- Rear half of the screen housing on a delivery robot.
- Datum: middle of the glass; x across, y up the screen, z toward the guest.
- Front bezel: 250 x 167 mm, corners R18, ends at z -6. Its screw bosses end at z -9, 4.8 mm across, at x ±98, y ±75.5, with 1.7 mm pilot holes open to the rear.
- Display behind the glass: 228 x 143 down to z -6; a 70 x 50 board down to z -9; a 22 x 9 plug in the middle down to z -13.
- Support: a metal bracket whose face lies at z -16, with M4 nuts at x ±50, y 11 and -5. Leads arrive between them.
- A neck of 148 x 56 mm hides the middle of the back.
- Load: a 20 N press anywhere on the glass.
- Wiped daily, seen by guests from behind. 3,000 a year.

The bracket's face and the plug's depth leave 3 mm for wall and clearance. A 2.2 mm wall puts the inside at z -13.8, which clears the plug by 0.8 mm.

Guests see this part and knock it, so it is moulded in PC-ABS. The sides slope in at 45 degrees from the bezel's edge, so the housing looks thin and draws from the mould without trouble.

Four M4 screws go in from the front, before the bezel closes the housing, and so none shows. They stand outside the board, where there is room for their heads. A 20 N press at the lower edge, 84 mm below the middle of the pattern, asks 20 x 84 / 16 / 2 = 53 N of each screw.

The bezel is held from behind by small screws in 5 mm wells. The bezel's bosses reach y 77.9, but at z -9 the plain sloping wall already stands at y 77.4 and would hold the bezel 0.5 mm open: each boss has a 5.4 mm pocket down to z -9, which leaves 1.6 mm of wall. The wells run out into the slope. With floors at z -11 they would be only 0.5 mm deep on their outer side, and the rounded heads of 2.2 mm screws, 4.2 mm across and 1.8 mm high, would stand 0.3 mm proud: the floors lie at z -10.2, which sinks the heads by 0.2 mm and leaves 1.2 mm between head and boss. A slot of 34 x 16 mm passes the leads. The sprue stands on the back, under the neck, where its mark is hidden.

The part in CadQuery (millimetres):

```python
"""Head back."""

from math import radians, tan
import cadquery as cq

SIDES = (1, -1)  # the robot's left, then its right
CLEAR = {3: 3.4, 4: 4.5, 5: 5.5, 6: 6.6}  # ISO 273, medium
HEAD_W, HEAD_H, HEAD_R, HEAD_T, HEAD_WALL, BEZEL_T = 250, 167, 18, 16, 2.2, 6
BEZEL_BOSS, BEZEL_SEAT = 9, 1.2  # depth at which the bezel's bosses end, and the wall between them and the screw heads
BEZEL_SCREWS = [(a * 98, b * 75.5) for a in SIDES for b in SIDES]
HEAD_SCREWS = [(s * 50, y) for s in SIDES for y in (11, -5)]


def peg(d, start, end, draft=0.0):
    """A round boss or core pin along z that has diameter d at height start and narrows by the draft toward height end."""
    tip = d / 2 - abs(end - start) * tan(radians(draft))
    return (
        cq.Workplane("XZ")
        .polyline([(0, start), (d / 2, start), (tip, end), (0, end)])
        .close()
        .revolve(360, (0, 0, 0), (0, 1, 0))
    )


def at_bezel_screws(body):
    return cq.Workplane("XY").pushPoints(BEZEL_SCREWS).eachpoint(lambda loc: body.val().moved(loc))


def head_block(inset, start, end, draft):
    """A round-cornered block that has its sizes at height start and narrows by the draft toward height end."""
    outline = (
        cq.Sketch()
        .rect(HEAD_W - 2 * inset, HEAD_H - 2 * inset)
        .vertices()
        .fillet(HEAD_R - inset)
        .reset()
    )
    plane = cq.Plane(origin=(0, 0, start), xDir=(1, 0, 0), normal=(0, 0, -1))
    return cq.Workplane(plane).placeSketch(outline).extrude(start - end, taper=draft)


room = head_block(1.4 * HEAD_WALL, -BEZEL_T, HEAD_WALL - HEAD_T, 45).cut(
    at_bezel_screws(peg(9, -BEZEL_BOSS, -HEAD_T, -2))
)

openings = (
    cq.Workplane("XY", origin=(0, 0, -HEAD_T))
    .slot2D(34, 16)  # cable way
    .pushPoints(HEAD_SCREWS)
    .circle(CLEAR[4] / 2)
    .extrude(HEAD_WALL)
)

back = (
    head_block(0, -BEZEL_T, -HEAD_T, 45)
    .cut(room)
    .cut(at_bezel_screws(peg(5.4, -BEZEL_BOSS, -BEZEL_T, -1)))  # pocket in the sloping wall for the bezel's boss
    .cut(at_bezel_screws(peg(5, -BEZEL_BOSS - BEZEL_SEAT, -HEAD_T, -2)))
    .cut(at_bezel_screws(peg(2.5, -BEZEL_BOSS, -BEZEL_BOSS - BEZEL_SEAT)))
    .cut(openings)
)

result = back
```
